The lift of a mobile robot is driven by a chain, and its reducer must be able to move 27 mm to tension it and 3 mm back to fit it. This part carries the reducer on a steel shelf. From the shaft's axis, with a new chain, the shelf has M8 threads at 67 and 17 mm toward the robot's end, 49 mm to each side. The reducer hangs through a 68 mm wide opening by a 40 mm spigot and four M5 threads on a 52 mm circle, at 45 degrees to the centre line. A sprocket hub, 45 mm across, turns 12 mm above the shelf. An M5 draw screw comes from the end on the centre line, 4.8 mm above the shelf; its tip is 68 mm from the axis, and 41 mm at full take-up. The chain pulls with up to 520 N, 36 mm above the shelf. 300 are needed yearly.

A flat plate that slides on the shelf is the simplest tensioner. I cut it by laser from 9.5 mm mild steel, 120 x 124 mm, and zinc plate it. Four slots, 9.6 mm wide and 30 mm between end centres, give the 27 mm of take-up and 3 mm of slack. They lie outside the shelf's opening, so the M8 screws clamp plate on plate.

The sprocket hub leaves only 2.5 mm above the plate and overlaps the heads of the reducer's screws, which are 5 mm high. They are sunk in counterbores 5.5 mm deep, with 4 mm of steel left under them. The 40 mm bore is finished to fit the spigot, since it places the shaft.

The draw screw threads into the plate's edge, 14 mm deep. Behind that thread a 36 x 12 mm window gives its tip room as the plate comes toward it: at full take-up the tip reaches 29 mm into the window.

The part in CadQuery (millimetres):

```python
"""Motor plate."""

import cadquery as cq

PL10 = 9.53
CLEAR = {3: 3.4, 4: 4.5, 5: 5.5, 6: 6.6, 8: 9, 10: 11}  # clearance holes; a tapped hole is drawn at its thread's size
LEAD_IN = 0.5  # chamfer on seats, bores and shaft ends
MOTOR_PLATE_X = (-84, 36)
MOTOR_PLATE_W = 124
LIFT_SPIGOT = 40
LIFT_PCD = 52
MOTOR_SLOTS = [(x, y) for x in (-67, -17) for y in (-49, 49)]  # the screws in them, with a new chain
SLACKEN, TAKE_UP = 3, 27  # travel of the motor plate: it takes up 54 of chain, 2.2%
HEAD_ROOM, DRAW_THREAD, DRAW_ROOM = (9.5, 5.5), 14, (36, 12)  # counterbores and draw screw of the motor plate


def window(centre, w, h, r):
    return cq.Workplane(origin=(*centre, 0)).rect(w, h).extrude(PL10).edges("|Z").fillet(r)


plate = window((sum(MOTOR_PLATE_X) / 2, 0), MOTOR_PLATE_X[1] - MOTOR_PLATE_X[0], MOTOR_PLATE_W, 6)
slots = (
    cq.Workplane()
    .pushPoints([(x + (TAKE_UP - SLACKEN) / 2, y) for x, y in MOTOR_SLOTS])
    .slot2D(TAKE_UP + SLACKEN + CLEAR[8] + 0.6, CLEAR[8] + 0.6)
    .extrude(PL10)
)
draw_window = window((MOTOR_PLATE_X[0] + DRAW_THREAD + DRAW_ROOM[0] / 2, 0), *DRAW_ROOM, 3)  # the draw screw's tip runs in it
draw_hole = cq.Workplane("YZ", origin=(MOTOR_PLATE_X[0], 0, PL10 / 2)).circle(5 / 2).extrude(DRAW_THREAD)

result = (
    plate.cut(slots)
    .cut(draw_window)
    .faces(">Z")
    .workplane(origin=(0, 0, PL10))
    .polarArray(LIFT_PCD / 2, 45, 360, 4)
    .cboreHole(CLEAR[5], *HEAD_ROOM)
    .faces(">Z")
    .workplane(origin=(0, 0, PL10))
    .hole(LIFT_SPIGOT)
    .faces("<Z")
    .edges(cq.selectors.RadiusNthSelector(-1))
    .chamfer(LEAD_IN)
    .cut(draw_hole)
)
```
